Design the lid over the sensor tray of a spray drone. It keeps rain and detergent spray out, and comes off for service.

Datum: centre line, top of the tray's screw posts, x forward. The tray is 164 mm wide and runs from x = -120 to 78, with corner radii of 14 mm behind and 4 mm in front. Its rim is 2 mm thick, ends at z = -0.7 and carries 1 mm foam, to be squeezed to 0.7. Six posts, 5.8 mm across at the top with 2.4 mm pilot holes, stand at x = -98, -20 and 67, y = ±60. Three more sensors stand close behind the tray's walls, at both sides from x = -60 to 72 and at the rear from y = -51 to 51. They reach up to z = -1.2.

A sensor is pulled up from outside by M2 screws at x = 4, y = ±13; its stop faces lie at z = 4. Its 8 mm eyes are at y = ±22, its 4.5 mm rangers at y = ±4. Round the stops its face lies at z = 3.3, under 1 mm foam. A beacon and a button, 12 mm across, rise at x = -76, y = ±24. Their flanges end at z = 3.3, under 1 mm foam rings. The button's head ends at z = 7.2. We need 600 a year.

The lid has to land on the posts, squeeze the foam evenly and let sensor, beacon and button through. I mould it in PC-ABS in a plain two-plate mould, since every opening points upward.

The roof is 2 mm thick. Its inner face lies at z = 4, which meets the sensor's stops and squeezes the sensor's foam and the foam rings to 0.7 mm. Its outer face at z = 6 leaves the button 1.2 mm proud. The edge slopes down all round, so water runs off.

Six bosses stand on the tray's posts and stop the lid when the rim foam is at 0.7 mm, however hard the screws are driven. The screw heads sit in wells over a 2.5 mm floor. The wells hold water, and bare heads would let it seep down the screws and out between boss and post, behind the rim foam. So I put a nylon sealing washer, 3.2 x 6 x 0.5 mm, under each head; it fits the wells, which are 6.2 mm across at the floor. A lip 1.2 mm deep hangs behind the foam and reaches 0.5 mm into the rim, with about 0.3 mm of play. It centres the lid and is a second barrier to water. At full depth all round it would clear the sensors at the tray's sides and rear by only 0.03 mm, and a part that is a tenth out would hold the lid off its posts. So the lip ends at z = -0.7 over them, from x = -61 to 73 at both sides and from y = -52 to 52 at the rear, and clears them by 0.5 mm. There the foam seals alone; the rest of the lip still centres the lid. The holes are 0.3 mm larger than the eyes, rangers, beacon and button.

CAD program (build123d, mm):

```python
"""Top cover. The top of the tray's screw posts, z = 0 in the brief, is z = 406 here."""

import math
from functools import cache
from build123d import *

ADD, CUT = Mode.ADD, Mode.SUBTRACT
SIDES = (1, -1)  # left, right
DRAFT = math.tan(math.radians(0.75))
BELLY_Z = 263
COVER_Z = 406
TOP_Z = 412
TAIL_X = -120
FRAME_WALL = 2.4
WALL = 2
TRAY_X, TRAY_Y = 78, 82
COVER_LEVELS = [(COVER_Z, 0), (COVER_Z + 2, 0.03), (TOP_Z - 1, 4), (TOP_Z, 8)]
COVER_ROOM = [(COVER_Z - 1.2, 3.3), (COVER_Z + 1.6, 3.5), (TOP_Z - 3, 5), (TOP_Z - WALL, 8.5)]
LIP_GAPS = [(73, -61, TRAY_Y), (-110, TAIL_X, 52)]  # front, back, half width: the lip is shorter over the sensors at the tray's sides and rear
COVER_SCREWS = [(x, s * 60) for x in (-98, -20, 67) for s in SIDES]
SHORT_BASE = 44
EYE_D = 8
RANGER_D = 4.5
BEACON_D = 12
BUTTON_D = 12
HERE = Location()
FLIP = Rot(180, 0, 0)
UP_SENSOR_AT = Pos(4, 0, TOP_Z) * Rot(0, 0, 90)
BEACON_AT = [Pos(-76, 24, TOP_Z), Pos(-66, -16, BELLY_Z + FRAME_WALL - WALL) * FLIP]
BUTTON_AT = Pos(-76, -24, TOP_Z)
RANGERS = [(4, 0), (-4, 0)]


def sensor_screws(base):
    return [(s * (base / 2 - 9), 0) for s in SIDES]


def pegs(places, d, z0, z1, mode=ADD, draft=DRAFT, at=HERE):
    """Round bosses or holes, d across at z0 and narrowing toward z1."""
    h, base = abs(z1 - z0), Plane(origin=(0, 0, z0), x_dir=(0.8, 0.6, 0), z_dir=(0, 0, z1 - z0))
    peg = Solid.make_cone(d / 2, d / 2 - draft * h, h, base) if draft else Solid.make_cylinder(d / 2, h, base)
    add([at * Pos(*p) * peg for p in places], mode=mode)


def holes(places, d, z0, z1, at=HERE):
    pegs(places, d, z0, z1, CUT, 0, at)


def rod(d, z0, z1, at=HERE, mode=ADD):
    pegs([(0, 0)], d, z0, z1, mode, 0, at)


def plan(corners, z, inset=0):
    """A wire at height z through anticlockwise corners (x, y, radius), moved in by inset."""
    edges, arcs = [], []
    for before, (x, y, r), after in zip(corners[-1:] + corners, corners, corners[1:] + corners):
        p = Vector(x, y, z)
        a, b = (p - Vector(*before[:2], z)).normalized(), (Vector(*after[:2], z) - p).normalized()
        turn = math.atan2(a.cross(b).Z, a.dot(b))
        p += Vector(0, 0, 1).cross(a + b).normalized() * (inset / math.cos(turn / 2))
        r = max(r - math.copysign(inset, turn), min(r, 1), r / 3) if r else 0
        reach = r * math.tan(abs(turn) / 2)
        arcs.append((p - a * reach, p + (b - a).normalized() * (r / math.cos(turn / 2) - r), p + b * reach, r))
    for arc, following in zip(arcs, arcs[1:] + arcs):
        edges += [Edge.make_three_point_arc(*arc[:3])] if arc[3] else []
        edges.append(Edge.make_line(arc[2], following[0]))
    return Wire(edges)


def stacked(corners, levels):
    """A body through one outline at several (z, inset)."""
    return Solid.make_loft([plan(corners, z, inset) for z, inset in levels], ruled=True)


def both_sides(left):
    """An anticlockwise outline from its left half, given from front to back."""
    return left + [(x, -y, r) for x, y, r in left[::-1]]


def sensor_holes(at, base, screws=True):
    holes([(s * base / 2, 0) for s in SIDES], EYE_D + 0.3, 1, -WALL - 0.1, at)
    holes(RANGERS, RANGER_D + 0.3, 1, -WALL - 0.1, at)
    if screws:
        holes(sensor_screws(base), 2.3, 1, -WALL - 0.1, at)


TRAY = both_sides([(TRAY_X, TRAY_Y, 4), (TAIL_X, TRAY_Y, 14)])


@cache
def make_top_cover():
    with BuildPart() as cover:
        add(stacked(TRAY, COVER_LEVELS))
        add(stacked(TRAY, [(COVER_Z - 1.2, WALL + 0.3), (COVER_Z, WALL + 0.2)]))  # lip
        add(stacked(TRAY, COVER_ROOM), mode=CUT)
        for front, back, half in LIP_GAPS:
            add(stacked(both_sides([(front, half, 0), (back, half, 0)]), [(COVER_Z - 2, 0), (COVER_Z - 0.7, 0)]), mode=CUT)
        pegs(COVER_SCREWS, 9.4, TOP_Z - 1, COVER_Z)
        pegs(COVER_SCREWS, 6.3, TOP_Z, COVER_Z + 2.5, CUT)  # wells, with room for a sealing washer of 6 under each head
        holes(COVER_SCREWS, 3.2, COVER_Z, COVER_Z + 2.5)
        sensor_holes(UP_SENSOR_AT, SHORT_BASE)
        rod(BEACON_D + 0.3, 1, -WALL - 0.1, BEACON_AT[0], CUT)
        rod(BUTTON_D + 0.3, 1, -WALL - 0.1, BUTTON_AT, CUT)
    return cover.part


result = make_top_cover()
```
